Growers change spray tips in the field with wet gloves, so this cap must hold a tip on its nozzle, seal it and come off by hand in a quarter turn. Counting down from the nozzle barrel's lower end, 18 mm across, come a gasket, a 1 mm strainer flange, a second gasket and the tip's flange, 15 mm across and 2 mm thick; both gaskets are 16 mm across and 2 mm thick and should be squeezed to 1.6 mm. The tip goes on down as a 12 mm stem with flats 10 mm apart, and its flat fan, which runs parallel to these flats, must always lie in line with the barrel's two lugs. These are 23.4 mm over both, 6 mm wide and 5 mm high, with their tops 11.3 mm above the barrel's end. At 4.5 bar the liquid pushes with 90 N; 1,200 caps a year.

A bayonet gives the quarter turn. Two grooves let the barrel's lugs in, and a slot leads each one round. A 1.3 mm ramp draws the cap up and squeezes the gaskets to 1.45 mm each, and the lug then drops 0.3 mm behind a nose, which leaves them at 1.6 mm each, so vibration doesn't turn the cap back.

The floor is 2.5 mm thick. Its opening has flats 10.2 mm apart that key the tip, so the fan lies in line with the lugs whenever the cap is home. Above it a 16.4 mm bore centres the gaskets, and a wider one of 18.3 mm passes the barrel.

Two wings, 42 mm over both, give wet gloves a hold. They stand over the entry grooves, where the wall is thickened.

Acetal is stiff, slippery and resists the chemicals. The cap is moulded at 1,200 a year, and two slides that shut on the core form the slots.

CAD program (FreeCAD, mm):

```python
"""Nozzle cap. z = 0 is the underside of its floor, and z rises toward the barrel, whose lower end stands at z = 8.7 when the cap is home."""

import math
import FreeCAD as App
import Part
from FreeCAD import Vector

BARREL_D = 18
TIP_D = 12
TIP_FLATS = 10
NUT_D, NUT_H, NUT_FLOOR, NUT_STEP, WING_SPAN = 24, 29, 2.5, 8, 42
BAYONET, BAYONET_Z, BAYONET_PLAY, BAYONET_RAMP, DETENT = (23.4, 6, 5), 20, 0.3, 1, 0.3  # the body's lugs: over both, wide, high; their top in the cap


def revolved(outside, inside=()):
    """The half section of a turned piece, from its outside and inside outlines (radius, z), both with z rising."""
    inside = inside or [(0, outside[0][1]), (0, outside[-1][1])]
    points = [Vector(r, 0, z) for r, z in [*outside, *reversed(inside)]]
    return Part.Face(Part.makePolygon(points + points[:1]))


def tapered(centres, radius, z):
    """From the cap's top down to z, drawn in by 1 degree: an outline of equal arcs about the centres, joined by lines."""
    sweep = 2 * math.pi / len(centres)
    wires = []
    for r, level in ((radius, NUT_H), (radius - (NUT_H - z) * math.tan(math.radians(1)), z)):
        arcs = []
        for i, (x, y) in enumerate(centres):
            circle = Part.Circle(Vector(x, y, level), Vector(0, 0, 1), r)
            arcs.append(Part.ArcOfCircle(circle, math.pi / 2 + (i - 1) * sweep, math.pi / 2 + i * sweep).toShape())
        edges = []
        for arc, following in zip(arcs, arcs[1:] + arcs[:1]):
            edges += [arc, Part.makeLine(arc.Vertexes[-1].Point, following.Vertexes[0].Point)]
        wires.append(Part.Wire(edges))
    return Part.makeLoft(wires, True, True)


NOZZLE_GASKET = (BARREL_D - 2, 10)
NUT_BORE = [(NOZZLE_GASKET[0] / 2 + 0.2, NUT_FLOOR), (NOZZLE_GASKET[0] / 2 + 0.3, NUT_STEP), (BARREL_D / 2 + 0.15, NUT_STEP), (BARREL_D / 2 + 0.35, NUT_H)]
ENTRY, ENTRY_Z, ENTRY_WALL = (BAYONET[0] + 2, BAYONET[1] + 1.2), BAYONET_Z - BAYONET[2] - 1, 2


def nozzle_cap_room():
    """The bore, and a groove under each wing by which a lug comes in."""
    bore = revolved(NUT_BORE).revolve(Vector(0, 0, 0), Vector(0, 0, 1), 360)
    wires = []
    for z in (NUT_H, ENTRY_Z):
        inset = (NUT_H - z) * math.tan(math.radians(1))
        x, y = ENTRY[0] / 2 - inset, ENTRY[1] / 2 - inset
        wires.append(Part.makePolygon([Vector(-x, -y, z), Vector(x, -y, z), Vector(x, y, z), Vector(-x, y, z), Vector(-x, -y, z)]))
    return bore.fuse(Part.makeLoft(wires, True, True)).removeSplitter()


def bayonet_slot():
    """From a groove a quarter turn round, seen from the side: a ramp draws the cap up, and the lug drops behind a nose."""
    seat, end, low = BAYONET[1] / 2 + BAYONET_PLAY, BAYONET[0] / 2 + 2 * BAYONET_PLAY, BAYONET_Z - BAYONET[2] - 2 * BAYONET_PLAY
    outline = [(-seat, low), (end, low), (end, BAYONET_Z + BAYONET_RAMP), (BARREL_D / 2, BAYONET_Z + BAYONET_RAMP), (seat + 1, BAYONET_Z - DETENT),
               (seat + DETENT, BAYONET_Z - DETENT), (seat - DETENT, BAYONET_Z), (-seat, BAYONET_Z)]
    points = [Vector(x, 0, z) for x, z in outline]
    return Part.Face(Part.makePolygon(points + points[:1])).extrude(Vector(0, -2 * NUT_D, 0))


cap = Part.makeCone(NUT_D / 2 - 0.3, NUT_D / 2 + 0.2, NUT_H)

x = WING_SPAN / 2 - 1.6
wings = tapered([(x, 0), (-x, 0)], 1.6, 7)
cap = cap.fuse(wings).removeSplitter()

x, y = ENTRY[0] / 2 + ENTRY_WALL - 1.5, ENTRY[1] / 2 + ENTRY_WALL - 1.5
entry_walls = tapered([(x, y), (-x, y), (-x, -y), (x, -y)], 1.5, ENTRY_Z - ENTRY_WALL)
cap = cap.fuse(entry_walls).removeSplitter()

cap = cap.cut(nozzle_cap_room())
for angle in (0, 180):
    cap = cap.cut(bayonet_slot().rotated(Vector(0, 0, 0), Vector(0, 0, 1), angle))

tip = Part.makeCylinder(TIP_D / 2 + 0.15, NUT_FLOOR)
flats = Part.makeBox(TIP_FLATS + 0.2, NUT_D, NUT_FLOOR, Vector(-(TIP_FLATS + 0.2) / 2, -NUT_D / 2, 0))
cap = cap.cut(tip.common(flats)).removeSplitter()

result = cap
Part.show(result)
```
